Behind the last bladed row of a turbopump, this fixed part must make a smooth drum, turning at 60,000 rpm anticlockwise seen from the outlet, drag gas along its outside toward the outlet. From the part's inlet-side face, which clamps a stator disc 107.8 mm across, the drum runs from 1 to 29.5 mm; it is 76 mm across and its radius grows 0.13 mm when fast and hot, and a spacer's lip of 108 mm bore reaches 1.5 mm past that face. The surrounding body has a 111 mm bore as far as 13.5 mm and an 89 mm bore beyond, where a second stage's exhaust, at 5 mbar, flows round to a side port and must not leak back; a foot 84 mm across carries the part at 31 mm under the column's 280 N, and 1,500 are needed a year.

Gas should follow the drum and have no easy way back. The part is turned from 6061-T6 tube, flange and bore in one chucking so that the gap is even, and its grooves are cut as a twelve-start thread.

- **Bore:** 76.8 mm leaves 0.4 mm round the drum at rest and 0.27 mm when it has grown.
- **Grooves:** they are right-handed, so the drum's motion drives gas toward the outlet. Each is 1.4 mm deep and 2.5 mm wide along the axis, with a 48 mm lead, and runs out at both ends. Chamfers of 1.5 mm trim the thin ends of the lands.
- **Mouth:** a recess 104 mm across and 2.5 mm deep leads gas from the vanes inward to the grooves.
- **Flange:** at 110.94 mm it fits the body. An O-ring groove 1.5 mm deep squeezes a 2 mm cord by 25% and shuts off the exhaust.
- **Barrel:** 84 mm outside leaves a 2.5 mm ring space for the exhaust, and 2.2 mm of wall behind the grooves.

The model, in CadQuery:

```python
"""Drag stator. Right-handed grooves lead the gas along the drum's outside, toward the outlet."""

import cadquery as cq

SLIP = 0.06
GLAND = 1.5
GLAND_W = 2.7
INLET = dict(count=1, pitch=13)
MIDDLE = dict(count=2, pitch=9)
OUTLET = dict(count=7, pitch=5.5)
STACK_D = 111
SPACER_BORE = 104
NEST_D = 108
NEST_STEP = 3.8
HOUSING_L = 112
STACK_Z = 36
DRAG_Z = STACK_Z + sum(s["count"] * s["pitch"] for s in (INLET, MIDDLE, OUTLET))
PLENUM_L = 29
DRUM_D = 76
OUTER_GAP = 0.4
FOOT_T = 4.5
DRAG_BORE, DRAG_D, DRAG_MOUTH, DRAG_FLANGE = DRUM_D + 2 * OUTER_GAP, 84, 2.5, 11
DRAG_L = HOUSING_L + PLENUM_L - FOOT_T - DRAG_Z
GROOVES = 12
GROOVE_LEAD = 48
GROOVE_W = 2.5
OUTER_DEPTH = 1.4
LAND_END = 1.5  # chamfer that trims the lands' thin ends
DRAG_GLAND = (STACK_D - 2 * GLAND, STACK_D, 6, GLAND_W)  # its seal keeps the exhaust from passing the stages by
NEST = [(NEST_D - 0.1, 0), (NEST_D - 0.1, NEST_STEP), (STACK_D - SLIP, NEST_STEP)]
DRAG_OUT = NEST + [(STACK_D - SLIP, DRAG_FLANGE, 0.3), (DRAG_D, DRAG_FLANGE), (DRAG_D, DRAG_L, 0.3)]
DRAG_IN = [(SPACER_BORE, 0), (SPACER_BORE, DRAG_MOUTH), (DRAG_BORE, DRAG_MOUTH, LAND_END), (DRAG_BORE, DRAG_L, LAND_END)]


def turned(outside, inside):
    """The solid of revolution between two contours."""
    corners = outside + inside[::-1]
    places = [cq.Vector(d / 2, z) for d, z, *_ in corners]
    points = []
    for i, (_, _, *size) in enumerate(corners):
        p = places[i]
        if size:
            for q in (places[i - 1], places[(i + 1) % len(places)]):
                points.append(p + (q - p).normalized() * size[0])
        else:
            points.append(p)
    return cq.Workplane("XZ").polyline(points).close().revolve(360, (0, 0, 0), (0, 1, 0))


def groove(root, mouth, z, width):
    return cq.Workplane("XY", origin=(0, 0, z)).circle(mouth / 2).circle(root / 2).extrude(width)


def channel(d, depth, start, end):
    """One helical groove in a face of diameter d."""
    helix = cq.Wire.makeHelix(GROOVE_LEAD, end - start, d / 2, center=cq.Vector(0, 0, start))
    return (
        cq.Workplane("XZ")
        .center(d / 2, start)
        .rect(2 * depth, GROOVE_W)
        .sweep(cq.Workplane(obj=helix), isFrenet=True)
    )


cut = channel(DRAG_BORE, OUTER_DEPTH, 0, DRAG_L + GROOVE_W)
stator = turned(DRAG_OUT, DRAG_IN).cut(groove(*DRAG_GLAND))
for i in range(GROOVES):
    stator = stator.cut(cut.rotate((0, 0, 0), (0, 0, 1), i * 360 / GROOVES))

result = stator
```
